- The face of a toy's handheld controller; it carries the board and guides sticks and buttons. 50,000 a year.
- Datum: centre of the seam to the rear case, y up the face, z outward; mirrored in x.
- Seam outline, a smooth curve: (0,−47.5)(25,−46.7)(37,−44.5)(46.5,−39.5)(53,−31)(56.6,−19.5)(58.3,−5)(58.2,9)(56.6,25.5)(53.4,36)(47.7,42.4)(39,45.2)(26,46.9)(0,47.5).
- Rear rim: rebate from 0.93 mm inside the outline, 1.35 deep. Its 2.2 mm screws at (±39,35)(±13,−38.5) reach z 6.
- Board: top z −4.5; 2.2 mm screws at (±15.5,37)(±22,−3) reach z 1.9.
- Sticks: pivots (±33.5,14.5,3); domes of radius 12.2 tilt 25°, where their brims of radius 13.4 must land flat at z 8.2. Thumb: 15 N.
- Buttons: 5.5 mm at (±24,34.5)(±16.2,28.5)(±12,19.8)(±12,9.7), tops z 12.4; 8.8 mm at (0,23), top z 13.6. Flange tops z 6.
- Lamp: 3 mm, (0,11.8), to z 12.9. Buzzer below it.
- Infrared window: 30 mm wide below the seam, top edge.

ABS moulds cleanly, looks good without paint and takes self-tapping screws. The wall is 2 mm, and the rounded face stands 11 mm over the seam.

Each stick looks through a 21 mm gate with rounded corners. Behind it the opening is a sphere 0.4 mm larger than the dome, and its flat underside at z 8.2 stops the brim. The case so ends the tilt under a hard thumb.

Tubes behind the face guide the buttons and end at z 6.3, which leaves their flanges 0.3 mm of play. The holes are 0.5 mm wider than the buttons there.

Eight bosses with 1.8 mm holes take the screws: four end at the board, four at the seam. A lip 1.2 mm deep and 0.9 mm thick enters the rear rim with 0.15 mm of play and is cut away over the infrared window. Eleven slots let the buzzer out through a sunken field in the raised middle strip.

The part in CadQuery (millimetres):

```python
"""Front case."""

import math
import cadquery as cq

DRAFT = 1  # on the buttons' guide tubes
CORE_DRAFT = 0.6  # on the screw bosses and the buttons' holes
CASE_X, CASE_Y = 58.3, 47.5
CASE_WALL = 2
CASE_OUTLINE = [(0, -CASE_Y), (25, -46.7), (37, -44.5), (46.5, -39.5), (53, -31), (56.6, -19.5), (CASE_X, -5), (58.2, 9), (56.6, 25.5), (53.4, 36), (47.7, 42.4), (39, 45.2), (26, 46.9), (0, CASE_Y)]
FACE_Z = 11
FACE_ROWS = [(0, 0), (3.1, 0.4), (5.9, 1.8), (7.9, 4.2), (9.2, 7), (10, 10), (10.5, 13.1), (10.85, 16.2), (FACE_Z, 19.3)]  # height, inset from the outline
LIP_H = 1.2
LIP_INSET = 1.08
STICK_X = 33.5
STICK_Y = 14.5
STICK_Z = 3
WELL_R, WELL_Z, WELL_GROOVE, WELL_GATE, WELL_GATE_R = 18, 11.9, (12.6, 14.5), 21, 8.5
WELL_BLEND = 0.9  # from the ring round each stick into the face
DOME_R = 12.2
WELL_UNDER = 8.2
BUTTONS = [(side * x, y) for side in (-1, 1) for x, y in ((24, 34.5), (16.2, 28.5), (12, 19.8), (12, 9.7))]
POWER_Y, LAMP_Y, LAMP_D = 23, 11.8, 3
BUTTON_D = 5.5
POWER_D = 8.8
BUTTON_PLAY = 0.2
SWITCH_H = 9.5
BUTTON_FLANGE = 1
BUTTON_LIFT = 0.3
STRIP_W, STRIP_ENDS, STRIP_Z, GRILLE_W = 14.5, (-26, 29.3), 12, 11
GRILLE_SLOT, GRILLE_X, GRILLE_Y, GRILLE_PITCH = (4.4, 1.5), 4, 10, 9.3
TX_BOARD_Z = -4.5
TX_BOARD_SCREWS = [(-15.5, 37), (15.5, 37), (-22, -3), (22, -3)]
CASE_SCREWS = [(-39, 35), (39, 35), (-13, -38.5), (13, -38.5)]
CASE_PILOT = 1.75
CASE_BOSS_D = 4.8
WINDOW_W = 30


def mirrored(half):
    """A whole outline from its right half."""
    return half + [(-p[0], *p[1:]) for p in reversed(half) if p[0]]


def lean(height, degrees=DRAFT):
    """How far a drafted wall moves over that height."""
    return abs(height) * math.tan(math.radians(degrees))


def post(d, z0, z1, draft=DRAFT):
    """A boss or core pin, d across at z0, that narrows toward z1."""
    cone = cq.Solid.makeCone(d / 2, d / 2 - lean(z1 - z0, draft), abs(z1 - z0), cq.Vector(0, 0, z0), cq.Vector(0, 0, z1 - z0))
    return cq.Workplane(obj=cone)


def turned(points):
    """A profile of radius and height turned about z."""
    return cq.Workplane("XZ").polyline(points).close().revolve(360, (0, 0), (0, 1))


def case_outline(inset=0.0, z=0.0):
    points = [(x * (1 - inset / CASE_X), y * (1 - inset / CASE_Y)) for x, y in mirrored(CASE_OUTLINE) + CASE_OUTLINE[:1]]
    return cq.Workplane("XY", origin=(0, 0, z)).spline(points, tangents=[(1, 0), (1, 0)], scale=False, makeWire=True)


def pillow(depth=0.0):
    """The transmitter's body in front of the seam, depth under the skin."""
    rows = FACE_ROWS
    sections = []
    for k, (z, inset) in enumerate(rows):
        (z0, inset0), (z1, inset1) = rows[max(k - 1, 0)], rows[min(k + 1, len(rows) - 1)]
        slope = math.atan2(inset1 - inset0, abs(z1 - z0)) if k else 0
        if k == len(rows) - 1:
            sink, draw = depth, depth * math.tan(math.pi / 4 - slope / 2)
        else:
            sink, draw = depth * math.sin(slope), depth * math.cos(slope)
        sections.append(case_outline(inset + draw, z - sink).val())
    return cq.Workplane(obj=cq.Solid.makeLoft(sections))


def face_height(x, y):
    """About how high the transmitter's face stands at a place."""
    inset = min(CASE_X - abs(x), CASE_Y - abs(y), 0.7 * (91 - abs(x) - abs(y)))
    return next((z0 + (z1 - z0) * (inset - a) / (b - a) for (z0, a), (z1, b) in zip(FACE_ROWS, FACE_ROWS[1:]) if inset < b), FACE_Z)


BUTTON_Z = TX_BOARD_Z + SWITCH_H  # the buttons' undersides, on their switches
BUTTON_SEAT = BUTTON_Z + BUTTON_FLANGE + BUTTON_LIFT
GRILLE = [(side * GRILLE_X, GRILLE_Y - k * GRILLE_PITCH) for side in (-1, 1) for k in range(4)] + [(0, GRILLE_Y - (k + 0.5) * GRILLE_PITCH) for k in range(3)]


def stick_well():
    """The groove and bezel round a stick, with the gate that its dome shows through."""
    inner, outer = WELL_GROOVE
    gate = cq.Workplane("XY").box(WELL_GATE, WELL_GATE, WELL_Z, centered=(True, True, False)).edges("|Z").fillet(WELL_GATE_R)
    return (
        turned([(0, WELL_UNDER), (outer + 1.2, WELL_UNDER), (outer + 1.25, WELL_Z - 1), (outer, WELL_Z - 1), (outer - 0.3, 9.7), (inner + 0.2, 9.7), (inner - 0.2, 11), (0, 11)])
        .cut(cq.Workplane("XY", origin=(0, 0, STICK_Z)).sphere(DOME_R + 0.4))
        .cut(gate)
    )


def button_hole(d):
    return post(d + 2 * BUTTON_PLAY + 0.1, BUTTON_SEAT, STRIP_Z + 1, CORE_DRAFT)


low, high = STRIP_ENDS
sticks = [(side * STICK_X, STICK_Y) for side in (-1, 1)]

case = pillow()
ring = (
    turned([(0, 5.5), (WELL_R + 2, 5.5), (WELL_R, WELL_Z), (WELL_GROOVE[1], WELL_Z - 0.3), (0, WELL_Z - 0.3)])
    .edges("%CIRCLE and >Z")
    .fillet(0.4)
)
for x, y in sticks:
    case = case.union(ring.translate((x, y, 0)))
# The seams between the rings and the face lie below the rings' rims
left, right = [
    cq.selectors.BoxSelector((x - WELL_R - 2, y - WELL_R - 2, 5), (x + WELL_R + 2, y + WELL_R + 2, FACE_Z + 0.2), boundingbox=True)
    for x, y in sticks
]
case = case.edges(left + right).fillet(WELL_BLEND)

strip = (
    cq.Workplane("XY", origin=(0, (low + high) / 2, FACE_Z - 1.2))
    .slot2D(high - low, STRIP_W, 90)
    .extrude(STRIP_Z - FACE_Z + 1.2, taper=5)
    .faces(">Z")
    .edges()
    .fillet(0.6)
)
case = case.union(strip).cut(pillow(CASE_WALL))

# Stick wells
cavity = turned([(0, 4), (WELL_R - 0.6, 4), (WELL_R - 1, 10.1), (WELL_GROOVE[1], 10.1), (WELL_GROOVE[1], WELL_Z), (0, WELL_Z)])
well = stick_well()
for x, y in sticks:
    case = case.cut(cavity.translate((x, y, 0))).union(well.translate((x, y, 0)))

# The sunken grille over the buzzer, and the lamp's hole
sunken = (
    cq.Workplane("XY", origin=(0, (low + 1.7 + POWER_Y) / 2, STRIP_Z))
    .slot2D(POWER_Y - low - 1.7, GRILLE_W, 90)
    .extrude(-0.5)
    .cut(cq.Workplane("XY", origin=(0, POWER_Y, STRIP_Z)).circle(POWER_D / 2 + 2.6).extrude(-1))
)
holes = (
    cq.Workplane("XY", origin=(0, 0, STRIP_Z))
    .pushPoints(GRILLE)
    .slot2D(*GRILLE_SLOT, 90)
    .pushPoints([(0, LAMP_Y)])
    .circle(LAMP_D / 2 + 0.15)
    .extrude(-4)
)
case = case.cut(sunken).cut(holes)

# Guides for the buttons
for d, places in ((BUTTON_D, BUTTONS), (POWER_D, [(0, POWER_Y)])):
    for x, y in places:
        guide = post(d + 2.9, face_height(x, y) - CASE_WALL / 2, BUTTON_SEAT)
        case = case.union(guide.translate((x, y, 0))).cut(button_hole(d).translate((x, y, 0)))

# Bosses for the board and the rear case, and the lip that locates it
outside = (
    cq.Workplane("XY", origin=(0, 0, 1))
    .box(140, 120, STRIP_Z - 1, centered=(True, True, False))
    .cut(pillow(CASE_WALL / 2))
)
for places, end in ((TX_BOARD_SCREWS, TX_BOARD_Z), (CASE_SCREWS, 0)):
    for x, y in places:
        boss = post(CASE_BOSS_D + 0.2, face_height(x, y), end, CORE_DRAFT).translate((x, y, 0)).cut(outside)
        pilot = post(CASE_PILOT + 0.05, end, max(6.8, face_height(x, y) - 2.6), 0.55).translate((x, y, 0))
        lead_in = post(CASE_PILOT + 0.7, end, end + 0.4, 42).translate((x, y, 0))
        case = case.union(boss).cut(pilot).cut(lead_in)

lip = (
    cq.Sketch()
    .face(case_outline(LIP_INSET).val())
    .face(case_outline(CASE_WALL - 0.02).val(), mode="s")
    .push([(0, CASE_Y)])
    .rect(WINDOW_W + 0.4, 10, mode="s")
    .reset()
    .clean()
)
case = case.union(cq.Workplane("XY").placeSketch(lip).extrude(-LIP_H))

result = case
```
